Side play in the hand-fed cross slide of a tool grinder has to be taken up by a part that lies between the base's 60 degree dovetail flank and the saddle's parallel flank, 6.9 mm apart measured square to them. The space is 20.5 mm high from the flats and 310 mm long, closed by a plate in front and a felt wiper behind; measured from the saddle's front end, four level M6 set screws press in at 50, 130, 210 and 290 mm and an M8 locking screw at 170 mm, all 10 mm above the flats. It travels 170 mm with the saddle on oiled iron near abrasive dust, under a cutter force of 50 N acting 247 mm above the flats; 500 are needed a year, and our fitters have no time to scrape them.

I chose a flat strip of C45 steel, milled all over, with its sliding face ground so that it needs no scraping. It is 300 x 22 x 6.5 mm, which leaves about 0.4 mm for the screws to take up and 5 mm free at each end.

The narrow edges are cut at 60 degrees, so they lie level once the strip leans on the flank. It then stands 22 x sin 60 = 19.1 mm high in a space of 20.5 mm.

The screws come in level but the strip's back leans. On a plain back each tip would press with its upper edge and tend to slip down the slope. Flat dimples square to the screws, 6.5 mm across for the M6 and 8.5 mm for the M8, give the tips a full seat. They also make the strip travel with the saddle. About 2 mm of steel remains under the deepest corner.

The part in build123d (millimetres):

```python
"""Gib. Takes up the play of the cross dovetail; its screws stand in flat dimples. Origin: middle of the sliding face, 155 mm behind the saddle's front end and 10 mm above the flats.

Drawn lying flat with the sliding face up; y runs to the rear, and x toward the edge that is uppermost when the strip leans on the flank"""

import math
from collections import namedtuple
from build123d import *

RIGHT = (1, 0, 0)
LEFT = (-1, 0, 0)
BACK = (0, 1, 0)
UP = (0, 0, 1)
FIT = 0.04
PITCH = {2: 0.4, 3: 0.5, 4: 0.7, 5: 0.8, 6: 1, 8: 1.25, 10: 1.5, 12: 1.75, 14: 1.5, 16: 2}  # coarse, but for M14
CROSS_X = 99
WAY_Z = 97
DOVE_W = 124
DOVE_H = 20
DOVE_ANGLE = 60
SADDLE_L = 310
GIB_T = 6.5
GIB_W = 22
GIB_L = 300
GIB_SEAT_X = 160
GIB_SCREWS_Y = (50, 130, 210, 290)
GIB_LOCK_Y = 170
DOVE_FOOT = DOVE_W / 2 - DOVE_H / math.tan(math.radians(DOVE_ANGLE))
GIB_Z = WAY_Z + DOVE_H / 2


def tan(angle):
    return math.tan(math.radians(angle))


def row(count, pitch):
    """Evenly spaced places about zero."""
    return [(k - (count - 1) / 2) * pitch for k in range(count)]


def frame(at, way=UP, turn=0):
    """A place whose z points along way, turned about it; before the turn, its x lies along x, or along y if way does."""
    return Plane(at, x_dir=BACK if abs(Vector(way).X) > 0.999 else None if Vector(way).X else RIGHT, z_dir=way).location * Rot(0, 0, turn)


def point(place, at=(0, 0, 0)):
    return [round(v, 4) for v in (place * Pos(at)).position]


def heading(place, way=UP):
    return [round(v, 6) for v in (place * Pos(way)).position - place.position]


def outline(points, plane=Plane.XY, radius=0):
    with BuildSketch(plane) as sketch:
        with BuildLine():
            Polyline(*points, close=True)
        make_face()
        if radius:
            fillet(sketch.vertices(), radius)
    return sketch.sketch


def run_y(section, ys, mode=Mode.ADD, radius=0):
    """A section of (x, z) points, run along y."""
    extrude(outline(section, Plane.XZ.offset(-ys[0]), radius), ys[1] - ys[0], dir=BACK, mode=mode)


def turned(profile, mode=Mode.ADD, place=Location(), radius=0):
    """A profile of (radius, z) points, revolved about the z of place."""
    revolve(place * outline(profile, Plane.XZ, radius), Axis.Z.located(place), mode=mode)


def boss(places, way, d, length, mode=Mode.ADD):
    with Locations(*[frame(at, way) for at in places]):
        Cylinder(d / 2, length, align=(Align.CENTER, Align.CENTER, Align.MIN), mode=mode)


def drill(places, way, d, depth):
    boss(places, way, d, depth, Mode.SUBTRACT)


Holes = namedtuple("Holes", "name kind places way d depth pitch", defaults=[0])


def core_size(hole):
    """The drill that goes before a tap or reamer."""
    less = {"tap": hole.pitch or PITCH.get(hole.d), "ream": 0.25 if hole.d > 13 else 0.2}
    return math.floor(20 * (hole.d - less.get(hole.kind.split()[0], 0)) + 0.01) / 20


def drill_point(d):
    return d / 2 / tan(59)


def sink(chart):
    """Cuts the holes of a chart; under a blind thread or fit the drill goes deeper."""
    for hole in chart:
        drill(hole.places, hole.way, hole.d, hole.depth)
        if hole.kind in ("drill", "tap", "ream"):
            core, depth = core_size(hole), hole.depth + {"drill": 0, "tap": 3 * PITCH.get(hole.d, 0), "ream": 2}[hole.kind]
            with BuildPart(mode=Mode.PRIVATE) as bit:
                turned([(0, 0), (core / 2, 0), (core / 2, depth), (0, depth + drill_point(core))])
            add([frame(at, hole.way) * bit.part for at in hole.places], mode=Mode.SUBTRACT)


GIB = Pos(CROSS_X + DOVE_FOOT + FIT / 2 + DOVE_H / 2 / tan(DOVE_ANGLE), SADDLE_L / 2, GIB_Z) * Rot(0, -DOVE_ANGLE, 0)
GIB_DIMPLES = [Holes(name, "seat", [tuple(point(GIB.inverse(), (GIB_SEAT_X + 6, y, GIB_Z))) for y in ys], tuple(heading(GIB.inverse(), LEFT)), d, 6)
               for name, ys, d in (("dimples for the gib screws", GIB_SCREWS_Y, 6.5), ("dimple for the lock", [GIB_LOCK_Y], 8.5))]

lean = GIB_T / tan(DOVE_ANGLE)
with BuildPart() as gib:
    run_y([(-GIB_W / 2, 0), (GIB_W / 2, 0), (GIB_W / 2 + lean, -GIB_T), (lean - GIB_W / 2, -GIB_T)], row(2, GIB_L))
    sink(GIB_DIMPLES)

result = gib.part
```
